A robot vacuum's brush roller is lifted out by the user for cleaning. This part closes the roller's driven end and takes the torque from the gearbox. Datum: the end face of the roller's core, distances outward.
- Core: 16 mm across, with a hexagonal bore of 10.4 mm across flats and 2 mm corner rounds. The part is glued in.
- Gearbox socket: 5.25 mm square, from 11.9 to 17.3 mm. It flares toward its mouth, because the roller is tilted in and out.
- Between them stands a wall, from 4 to 5.6 mm, with an 11 mm slot for the part to pass.
- Torque: 0.04 N m steady, 0.12 N m in a jam, at 1,300 rpm.
- Hair must be kept from winding into the slot.
- 50,000 a year.

Torque enters through a square and leaves through a hexagon, so neither end relies on glue to turn the roller. ABS carries it easily. The jam torque puts 120 / (0.208 x 5³) = 4.6 MPa of shear on a solid 5 mm square, and a little more with the core hole.

The spigot is 10.28 mm across flats and 3 mm long, 0.12 mm under the bore to leave room for glue. Next to it a disc of 24 mm, 2 mm thick, covers the slot in the wall and keeps hair on the roller's side.

A 9 mm neck passes the slot with 1 mm on each side. The square runs from 11 to 17 mm, so 5.1 mm of it engages and 0.3 mm stays free at the socket's floor.

The cap is cored from the spigot's end, 5.6 mm wide at the mouth and 2.2 mm in the square. That leaves about 1.4 to 2.3 mm of wall at the flats, which sinks little, and the mould opens straight.

CAD program (build123d, mm):

```python
"""Drive cap."""

import math
from build123d import *

DRAFT = 0.6
SQUARE = 5
CORE_BORE = 10.4  # across flats
CORE_COVE = 2
CAP_SHIELD_D = 24
DRIVE_CAP_L = 17


def polar(length, angle, start=(0, 0)):
    return start[0] + length * math.cos(math.radians(angle)), start[1] + length * math.sin(math.radians(angle))


def rect(x0, x1, y0, y1, radius=0):
    with BuildSketch() as sketch:
        with Locations(((x0 + x1) / 2, (y0 + y1) / 2)):
            Rectangle(abs(x1 - x0), abs(y1 - y0))
        if radius:
            fillet(sketch.vertices(), radius)
    return sketch.sketch


def centred(width, height, radius=0, at=(0, 0)):
    return rect(at[0] - width / 2, at[0] + width / 2, at[1] - height / 2, at[1] + height / 2, radius)


def discs(d, *points):
    with BuildSketch() as sketch:
        with Locations(*(points or [(0, 0)])):
            Circle(d / 2)
    return sketch.sketch


def outline(points, radius=0):
    area = sum(a[0] * b[1] - b[0] * a[1] for a, b in zip(points, [*points[1:], points[0]]))
    with BuildSketch() as sketch:
        Polygon(*(points if area > 0 else points[::-1]), align=None)
        if radius:
            fillet(sketch.vertices(), radius)
    return sketch.sketch


def drafted(sketch, z0, z1, draft=DRAFT, at=None):
    """The sketch drawn from z0 to z1, narrowing on its way; it has its own size at z0, or at the height given."""
    neutral = Plane((0, 0, z0 if at is None else at), z_dir=(0, 0, z1 - z0))
    prisms = [Solid.extrude(face.moved(Pos(0, 0, z0)), (0, 0, z1 - z0)) for face in sketch.faces()]
    return [prism.draft([f for f in prism.faces() if abs(f.normal_at().Z) < 0.5], neutral, draft) if draft else prism for prism in prisms]


def pad(sketch, z0, z1, draft=DRAFT, at=None, on=Location(), mode=Mode.ADD):
    add([on * solid for solid in drafted(sketch, z0, z1, draft, at)], mode=mode)


def pocket(sketch, z0, z1, draft=DRAFT, at=None, on=Location()):
    pad(sketch, z0, z1, draft, at, on, Mode.SUBTRACT)


def hexagon(across, radius=0):
    return outline([polar(across / math.sqrt(3), a) for a in range(0, 360, 60)], radius)


def roller_cap():
    """Spigot, hair shield and neck; z runs outward from the core's end."""
    pad(hexagon(CORE_BORE - 0.12, CORE_COVE), 0, -3, 0)
    pad(discs(CAP_SHIELD_D), 0, 2, 0)
    pad(discs(9), 2, 11)


with BuildPart() as cap:
    roller_cap()
    pad(centred(SQUARE, SQUARE, 0.6), 11, DRIVE_CAP_L)
    pocket(discs(5.6), -3, 9.2, 1)
    pocket(discs(2.2), 9.2, DRIVE_CAP_L - 2, 1)

result = cap.part
```
